Each half of a tube furnace has a heater block in a thin stainless tray. This part is the last layer of insulation, between block and tray floor. Datum: centre of the block's back face, x along the tube.
- The tray measures 310 (x) by 192 mm inside, with 1 mm bend radii at its floor.
- The block is 80 mm deep with a 40 mm deep cavity. The heater's coils lie in channels round the cavity, which reach 51.2 mm deep. At least 45 mm of insulation must lie between cavity and tray.
- Up to 15 mm of depth is free; the tray's depth follows.
- A 9.9 mm ceramic thermocouple stem passes at the centre.
- Two ceramic bushes, 11 mm wide with round ends centred on x −128 and −121, enter from the tray at y ±38.3. A heater lead runs from the block through each.
- The cavity reaches 1200 °C.
- Quantity: 600 a year.

The block leaves 40 mm of fibre behind the cavity. A 10 mm board brings that to 50 mm, over the 45 asked and inside the 15 mm free. It is the same 1500 °C alumina fibre as suits the rest of the hot zone, milled from flat board.

The 50 mm counts from the cavity's floor. Behind the coils' channels there is less: 28.8 mm of block and 10 mm of board, 38.8 mm in all. The tray's floor is reckoned to reach 320 to 400 °C in its middle, so heater wires that lie on it must be rated for 450 °C.

Length and width fill the tray at 310 by 192 mm, so the board can't shift and open a gap at an edge. The edges on the tray side have a 1 mm chamfer; without it the board would ride up on the tray's bends and not lie flat.

The centre hole is 10 mm, a close fit on the stem, so little hot air gets past. The two slots are 12 mm wide, which leaves 0.5 mm round each bush for the stray of fired ceramic. They go right through, since the heater's leads pass there as well.

CAD program (FreeCAD, mm):

```python
"""Backing board."""

import math
import FreeCAD as App
import Part
from FreeCAD import Vector


def polar(radius, angle):
    return radius * math.cos(math.radians(angle)), radius * math.sin(math.radians(angle))


SIDES = (-1, 1)
THIN = 1
BLOCK_L = 250
END_T = 30
BLOCK_W, BACKING_T = 192, 10  # the tray's width inside, and the board's thickness
FIBRE_L = BLOCK_L + 2 * END_T
ROW_ANGLES = (-57, -30, 30, 57)
ROW_R = 51
COIL_WIRE, COIL_D, COIL_PITCH, COIL_TURNS = 1.2, 11.2, 2.5, 88  # eight in series: 24.8 m, 32.2 ohm, 1500 W cold and 1450 W hot at 220 V
COIL_L, COIL_BORE = COIL_PITCH * COIL_TURNS, COIL_D - COIL_WIRE
ROD_D = 2
ROD_LAP = 8
ROD_OFF = (COIL_BORE - ROD_D) / 2
ROD_X = BLOCK_L / 2 + 3
ROD_LEG = ROD_X - COIL_L / 2 + ROD_LAP
OUTER_ROW = Vector(0, *polar(ROW_R, ROW_ANGLES[-1] - 90))
OUTER_LAP = OUTER_ROW - Vector(0, ROD_OFF, 0)
LEAD_SKEW = 1.5  # degrees by which each lead veers off its coil's line
LEAD_Y = OUTER_LAP.y - polar(ROD_LEG - ROD_LAP, LEAD_SKEW)[1]
BUSH_HOLE = 12
LEAD_OFF = 7
PROBE_D = 10


def bush(y, wide):
    """The slot for one bush, as a solid to cut away."""
    r = wide / 2
    x1, x2 = -ROD_X, LEAD_OFF - ROD_X
    z = -BACKING_T
    a, b = Vector(x1, y - r, z), Vector(x2, y - r, z)
    c, d = Vector(x2, y + r, z), Vector(x1, y + r, z)
    outline = Part.Wire([
        Part.LineSegment(a, b).toShape(),
        Part.Arc(b, Vector(x2 + r, y, z), c).toShape(),
        Part.LineSegment(c, d).toShape(),
        Part.Arc(d, Vector(x1 - r, y, z), a).toShape(),
    ])
    return Part.Face(outline).extrude(Vector(0, 0, BACKING_T))


board = Part.makeBox(FIBRE_L, BLOCK_W, BACKING_T, Vector(-FIBRE_L / 2, -BLOCK_W / 2, -BACKING_T))
bottom = [e for e in board.Edges if abs(e.CenterOfMass.z + BACKING_T) < 1e-6]
board = board.makeChamfer(THIN, bottom)  # clears the tray's bends

probe = Part.makeCylinder(PROBE_D / 2, 3 * BACKING_T, Vector(0, 0, -2 * BACKING_T))
result = board.cut([probe] + [bush(s * LEAD_Y, BUSH_HOLE) for s in SIDES])
Part.show(result)
```
